The backbone of a rack power unit closes its top and sides, earths its parts and slides through a 577 mm opening, flush outside. With x from the centre line, y from the front panel's back and z from the cover's underside, it holds under its top a saddle (M3, 90 x 90 about x -146, y 165), a rail (M3, x -7, y 112 and 242), a bracket (M3, x 150.5 and 213.5, y 139), an earth bar (M4, x 129 and 233, y 215) and an M6 stud (x 250, y 258). Each side takes a breaker beam (M3, y 74.5, z 46.25 and 86.25) and a post pulled forward with 200 N (M4, y 7.5, z 41.25 and 91.25); the cover needs M3 at x ±275, y 32.5, 152.5 and 272.5, and the rear panel, at y 305, M3 at x ±275, z 33.25 and 99.25, and x 0 and ±170, z 118. The cover is 2 mm thick and the top's outside lies at z 130. The front edge stays open above the breakers' upper terminals, x 26.5 to 170.5.

Everything hangs from the top or the sides, so one folded piece can carry it all. I laser cut it from 2 mm 5052-H32, which takes an inside bend radius of 2 mm, and give it a conductive conversion coat for earthing.

Flanges 20 mm wide along the bottom and rear edges carry the cover and rear panel. Their 4.2 mm holes take M3 clinch nuts, 12 mm in from the outer faces and so clear of the bends. Reliefs at the rear corners let the flanges fold without tearing.

Screws through the top and sides are countersunk, to keep the outside flush. An M4 head's cone is about 2.5 mm deep, more than the sheet, so the hole is opened to 6.2 mm and the cone runs on into the part behind. Each post's pull is 100 N a screw. The cone bears only on the countersink, 1.4 mm deep and 7.6 mm across at half depth, with about 9.4 MPa.

Two 20 mm lips stiffen the front edge. They stop short of the space above the breakers' upper terminals.

The part in CadQuery (millimetres):

```python
"""Chassis. y = 0 is the front panel's front face, 3 mm ahead of its back, so each y here is 3 mm more than from the back."""

import cadquery as cq

PANEL_H = 132.5
PANEL_T = 3
MID = PANEL_H / 2
POST = 15
POST_PITCH = 50
CLINCH = {3: 4.2, 4: 5.4}
SINK = {3: (3.6, 6.8), 4: (6.2, 9)}  # hole, countersink for ISO 10642
STUD_D = 6
T, BEND_R = 2, 2
BODY_W, BODY_D, TOP, COVER_Z = 574, 305, 130, 0
BACK = PANEL_T + BODY_D
BOTTOM = COVER_Z + T
CEILING = TOP - T
FLANGE, RELIEF, SEAM, INSET = 20, 5, 2, 12
INPUT_AT, INPUT_PITCH = (-146, 168), (90, 90)
STRIP_AT, STRIP_PITCH = (-7, 180), 130
BAR_AT, BAR_PITCH = (181, 218), 104
BRACKET_AT, BRACKET_PITCH = (182, 142), 63
STUD_AT = (250, 261)
COVER_PITCH, REAR_PITCH, LIP_X = 120, 66, [-170, 0, 170]
FRONT_LIPS = [(-240, 10), (185, 240)]  # open over the breakers' upper terminals, and clear of the brake's punch
RAIL_H = 7.5
RAIL_Y = 58
MEMBER_Y = RAIL_Y + RAIL_H
MEMBER_PITCH = 40


def pair(pitch, middle=0):
    return [middle - pitch / 2, middle + pitch / 2]


def four(pitches, middle=(0, 0)):
    return [(a, b) for a in pair(pitches[0], middle[0]) for b in pair(pitches[1], middle[1])]


INPUT_HOLES = four(INPUT_PITCH, INPUT_AT)
STRIP_HOLES = [(STRIP_AT[0], y) for y in pair(STRIP_PITCH, STRIP_AT[1])]
BRACKET_HOLES = [(x, BRACKET_AT[1]) for x in pair(BRACKET_PITCH, BRACKET_AT[0])]
BAR_HOLES = [(x, BAR_AT[1]) for x in pair(BAR_PITCH, BAR_AT[0])]
TOP_HOLES = {3: INPUT_HOLES + BRACKET_HOLES + STRIP_HOLES, 4: BAR_HOLES}
FLANGE_X = pair(BODY_W - 2 * INSET)
COVER_HOLES = [(x, PANEL_T + BODY_D / 2 + i * COVER_PITCH) for x in FLANGE_X for i in (-1, 0, 1)]
REAR_HOLES = [(x, z) for x in FLANGE_X for z in pair(REAR_PITCH, MID)] + [(x, TOP - INSET) for x in LIP_X]
SIDE_HOLES = {m: [(x, y, z) for x, z in four((BODY_W, pitch), (0, MID))]
              for m, y, pitch in [(3, MEMBER_Y + INSET, MEMBER_PITCH), (4, PANEL_T + POST / 2, POST_PITCH)]}


def holes(plane, origin, places, d, depth):
    """Cutters for round holes, from a plane along its normal."""
    return cq.Workplane(plane, origin=origin).pushPoints(places).circle(d / 2).extrude(depth)


def folded_box(width, depth, height):
    """A shell of chassis sheet behind y = 0, open at the front, with a bend at every other edge."""
    room = (
        cq.Workplane("XY")
        .box(width - 2 * T, depth - T, height - 2 * T, centered=(True, False, True))
        .edges("not <Y")
        .fillet(BEND_R)
    )
    return (
        cq.Workplane("XY")
        .box(width, depth, height, centered=(True, False, True))
        .edges("not <Y")
        .fillet(BEND_R + T)
        .cut(room)
    )


def front_lip(left, right):
    """A strip bent down from the top sheet at the front."""
    bend = BEND_R + T
    return (
        cq.Workplane("YZ", origin=(left, 0, 0))
        .moveTo(PANEL_T + RELIEF, TOP)
        .lineTo(PANEL_T + bend, TOP)
        .tangentArcPoint((PANEL_T, TOP - bend), relative=False)
        .lineTo(PANEL_T, TOP - FLANGE)
        .lineTo(PANEL_T + T, TOP - FLANGE)
        .lineTo(PANEL_T + T, TOP - bend)
        .tangentArcPoint((PANEL_T + bend, CEILING), relative=False)
        .lineTo(PANEL_T + RELIEF, CEILING)
        .close()
        .extrude(right - left)
    )


chassis = folded_box(BODY_W, BODY_D, TOP - BOTTOM).translate((0, PANEL_T, (TOP + BOTTOM) / 2))
chassis = chassis.cut(
    cq.Workplane("XY", origin=(0, PANEL_T + BODY_D / 2, TOP - FLANGE))
    .rect(BODY_W - 2 * FLANGE, BODY_D)
    .extrude(-TOP)
)
# rear corner reliefs, and the seams between the lip and the side flanges
for reach, top, height in [(RELIEF, TOP, FLANGE), (FLANGE, TOP - FLANGE, SEAM), (FLANGE, BOTTOM + RELIEF, RELIEF)]:
    chassis = chassis.cut(
        cq.Workplane("XY", origin=(0, 0, top))
        .pushPoints([(x, BACK) for x in pair(BODY_W)])
        .rect(2 * reach, 2 * RELIEF)
        .extrude(-height)
    )
for left, right in FRONT_LIPS:
    chassis = chassis.cut(
        cq.Workplane("XY", origin=((left + right) / 2, PANEL_T, TOP))
        .rect(right - left + 2 * SEAM, 2 * RELIEF)
        .extrude(-T)
    ).union(front_lip(left, right))
chassis = (
    chassis
    .cut(holes("XZ", (0, BACK, 0), REAR_HOLES, CLINCH[3], T))
    .cut(holes("XY", (0, 0, BOTTOM), COVER_HOLES, CLINCH[3], T))
    .cut(holes("XY", (0, 0, CEILING), [STUD_AT], STUD_D, T))
)
for m, places in TOP_HOLES.items():
    chassis = (
        chassis.copyWorkplane(cq.Workplane("XY", origin=(0, 0, TOP)))
        .pushPoints(places)
        .cskHole(SINK[m][0], SINK[m][1], 90, depth=T)
    )
    for p in SIDE_HOLES[m]:
        side = cq.Plane(origin=p, xDir=(0, 1, 0), normal=(p[0], 0, 0))
        chassis = (
            chassis.copyWorkplane(cq.Workplane(side))
            .pushPoints([(0, 0)])
            .cskHole(SINK[m][0], SINK[m][1], 90, depth=T)
        )

result = chassis
```
